- Needed: 400 a year, for a motor that runs flooded in the sea at down to 300 m.
- Job: hold the stator and both shaft bushes, and join the cable to the windings out of the water's reach.
- Datum: motor axis z; the guard's three posts bear on the base at z = −14.
- Guard: pocket 34.3 mm across; three M3 screws come from above at radius 13, at 0°, 120° and 240°.
- Bushes: 7 mm outside, 4 mm long, their flanges on faces at z −14 and −49.
- Stator: 12 mm bore, stack from z −29 to −43, windings 2.5 mm beyond.
- Rotor: 38 mm across, turning below z −27.
- Cable: 6 mm jacket, entering at 180° and z −18.5. Its three cores meet winding tails at radius 10.3 at ±30°, and radius 9 at 180°.
- Loads: 45 N along the axis either way, 0.44 N m.

Both bushes must line up, so the bearing tube and their seats are turned in one chucking. Aluminium 6061 also leads the windings' heat into the water, and hard anodising guards it from the sea.

The disc is 34 mm across and 11 thick, which leaves 2 mm to the rotor. A trough 9 mm deep is milled into it, with a 2 mm floor. The bosses of the three M3 threads part the trough into three bays, one for each phase's splice, and three 3 mm holes let the tails up. Resin then fills it. The cable's slot is 9 mm wide and centred on the jacket, so 1.5 mm of resin surrounds it.

Below the disc a step at z −29 stops the stator, which is bonded to a tube with a wall of about 2.5 mm. The motor's 0.44 N m puts only 0.44/(3 × 0.013) = 11 N on each screw.

CAD program (OpenSCAD, mm):

```openscad
// Motor base.

$fn = 96;

MOTOR_SCREW_R = 13;
// trough in the motor base where cable and windings are joined and potted
POT_R = 15.5;
POT_HUB_R = 5.5;
POT_DEPTH = 9;
POT_BOSS_R = 3;
POT_CORNER = 2;
BOOT_D = 9;
TAIL_HOLE_D = 3;
// motor base with its bearing tube
BASE_R = 17;
BASE_Z = -14;
BASE_T = 11;
TUBE_END = -49;
STATOR_BORE = 12;
STATOR_Z = -29;
COIL_R = 10.3;
BUSH_D = 7;
eps = 0.01;

function polar(r, angle) = [r * cos(angle), r * sin(angle)];
function ring(r, angles) = [for (a = angles) polar(r, a)];

MOTOR_SCREWS = ring(MOTOR_SCREW_R, [0, 120, 240]);
TAIL_HOLES = [[-9, 0], each ring(COIL_R, [30, -30])];

// Holes through the base.
module drilled(points, d) {
    for (p = points)
        translate([p[0], p[1], BASE_Z - BASE_T - eps])
            cylinder(d = d, h = BASE_T + 2 * eps);
}

// Half section, as r and z.
module motor_base_section() {
    bore = BUSH_D / 2;
    tube = STATOR_BORE / 2 - 0.02;
    disc = BASE_Z - BASE_T;
    hub = 7;
    fillet = 0.5;
    polygon([
        [bore, BASE_Z - 0.3], [bore + 0.3, BASE_Z],
        [BASE_R - 0.5, BASE_Z], [BASE_R, BASE_Z - 0.5],
        [BASE_R, disc + 0.3], [BASE_R - 0.3, disc],
        for (a = [90 : 7.5 : 180])
            [hub + fillet, disc - fillet] + polar(fillet, a),
        [hub, STATOR_Z], [tube, STATOR_Z],
        [tube, TUBE_END + 0.3], [tube - 0.3, TUBE_END],
        [bore + 0.3, TUBE_END], [bore, TUBE_END + 0.3]
    ]);
}

// Its outer wall, round the screws' bosses.
module trough_outline() {
    offset(r = POT_CORNER)
        difference() {
            circle(POT_R - POT_CORNER);
            for (p = MOTOR_SCREWS)
                translate(p) circle(POT_BOSS_R + POT_CORNER);
        }
}

// With the cable's slot through the rim, and the tails' holes through the floor.
module potting_trough() {
    translate([0, 0, BASE_Z - POT_DEPTH])
        linear_extrude(POT_DEPTH + eps)
            difference() {
                union() {
                    trough_outline();
                    translate([-BASE_R, 0]) square(BOOT_D, center = true);
                }
                circle(POT_HUB_R);
            }
    drilled(TAIL_HOLES, TAIL_HOLE_D);
}

difference() {
    rotate_extrude() motor_base_section();
    potting_trough();
    drilled(MOTOR_SCREWS, 3);
}
```
